A sprung roller presses a shear's blade beam against its rear guides, and this part holds the roller and passes on the spring's 14 kN while it slides 1 mm either way in a 150 mm bore. Measured outward from the roller's axis, the bore guides from -5 to 95 mm, eight disc springs (125 × 64 × 5, 60 mm long as fitted) press from a cover whose inner face is at 150 mm, and the cover is 25 mm thick with a 64 mm hole and a keyway for an 8 × 7 × 18 key. The roller is 120 mm across and 60 mm wide, turns on a fixed pin of 45.04 mm diameter and 136 mm length, whose groove on the springs' side leads grease from 52 mm off its middle to the roller, and must stay square to its track; grease has to reach it from outside the cover, and 120 are made a year.

The loads are light for this size, so guiding and greasing shape the part. I turn it from C45 bar: a body of 149.9 mm that slides in the bore, and a 63 mm stem that centres the disc springs and ends inside the cover. The springs bear on the shoulder between them, at 90 mm. About 95 mm of body lies in the guide, enough to keep it from tilting.

A slot 61 mm wide takes the roller, with 3 mm behind its tread. The pin's holes are bored through both prongs in line, at 45 mm, so the pin is pressed in and only the roller turns.

A keyway in the stem keeps the fork from turning, and so the roller square. Grease enters at the stem's end through an 8 mm hole, crosses to one prong and runs down to the pin. The cross hole opens on the body's side, so the sliding fit gets grease too.

The model, in OpenSCAD:

```openscad
/* Roller fork. Its origin is the roller's axis. The stem guides the disc springs and is keyed in the cover; grease runs down it and through one prong to the pin. */

$fn = 96;
eps = 0.01;

SIDES = [-1, 1];  // left, right
WALL_Y = -150;
WEAR_T = 15;
ROLLER_W = 60;
FRONT_ROLLER_D = 120;
FRONT_PIN = 45;
FRONT_ROLLER_Y = -WEAR_T - FRONT_ROLLER_D / 2;
CAP_BODY_L = 75;
CAP_BORE = 150;
CAP_COVER_T = 25;
CAP_STEM = 63;
DISCS = 8;
DISC_FITTED = 7.5;
FORK_NOSE = 34;
FORK_KEY = [8, 7, 18];
FORK_WAY_X = 52;
FORK_WAY_D = 8;
M10X1 = [10, 1];  // thread of the plug that closes the prong's grease way, sunk under the springs
TIGHT = 0.02;  // the keyway and the seat of the drive-in grease nipple are so much under size
KEYWAY_DEPTH = 4;  // DIN 6885, in the shaft

STACK_L = DISCS * DISC_FITTED;
FORK_SEAT = FRONT_ROLLER_Y - WALL_Y + CAP_BODY_L - STACK_L;
FORK_END = FORK_SEAT + STACK_L + CAP_COVER_T - 2;
FORK_KEY_AT = [0, CAP_STEM / 2 - KEYWAY_DEPTH, FORK_END - 4 - FORK_KEY[2] / 2];
FORK_GAP = [ROLLER_W + 1, FRONT_ROLLER_D / 2 + 3];

cross = FORK_SEAT - 12;

// Revolves a profile of [diameter, z] about z.
module turned(profile) {
    rotate_extrude($fn = 192)
        polygon([for (p = profile) [p[0] / 2, p[1]]]);
}

// A hole from the origin down along -z.
module drill(diameter, depth) {
    translate([0, 0, -depth])
        cylinder(d = diameter, h = depth + eps);
}

// Centred on its floor, long along z, and opens toward +y.
module keyway(size) {
    width = size[0] - TIGHT;
    travel = size[2] - size[0];
    rotate([-90, 0, 0])
        linear_extrude(size[1])
            hull()
                for (side = SIDES)
                    translate([0, side * travel / 2])
                        circle(d = width);
}

difference() {
    turned([
        [0, -FORK_NOSE],
        [CAP_BORE - 6, -FORK_NOSE],
        [CAP_BORE - 0.1, 4 - FORK_NOSE],
        [CAP_BORE - 0.1, FORK_SEAT - 1],
        [CAP_BORE - 2, FORK_SEAT],
        [CAP_STEM, FORK_SEAT],
        [CAP_STEM, FORK_END - 2],
        [CAP_STEM - 4, FORK_END],
        [0, FORK_END]
    ]);

    // gap for the roller
    translate([-FORK_GAP[0] / 2, -CAP_BORE / 2, -FORK_NOSE - eps])
        cube([FORK_GAP[0], CAP_BORE, FORK_NOSE + FORK_GAP[1] + eps]);

    // pin, counterbored on both sides
    rotate([0, 90, 0])
        cylinder(d = FRONT_PIN, h = CAP_BORE, center = true);
    for (side = SIDES)
        rotate([0, side * 90, 0])
            translate([0, 0, CAP_BORE / 2])
                drill(FRONT_PIN + 3, 7);

    // grease way down the stem
    translate([0, 0, FORK_END]) {
        drill(FORK_WAY_D, FORK_END - cross);
        drill(10 - TIGHT, 14);
    }

    // grease way across to the prong
    translate([CAP_BORE / 2, 0, cross])
        rotate([0, 90, 0])
            drill(9, CAP_BORE / 2 + 6);

    // grease way through the prong to the pin
    translate([FORK_WAY_X, 0, FORK_SEAT]) {
        drill(M10X1[0] - M10X1[1], FORK_SEAT);
        drill(M10X1[0], 9);
    }

    translate(FORK_KEY_AT)
        keyway(FORK_KEY);
}
```
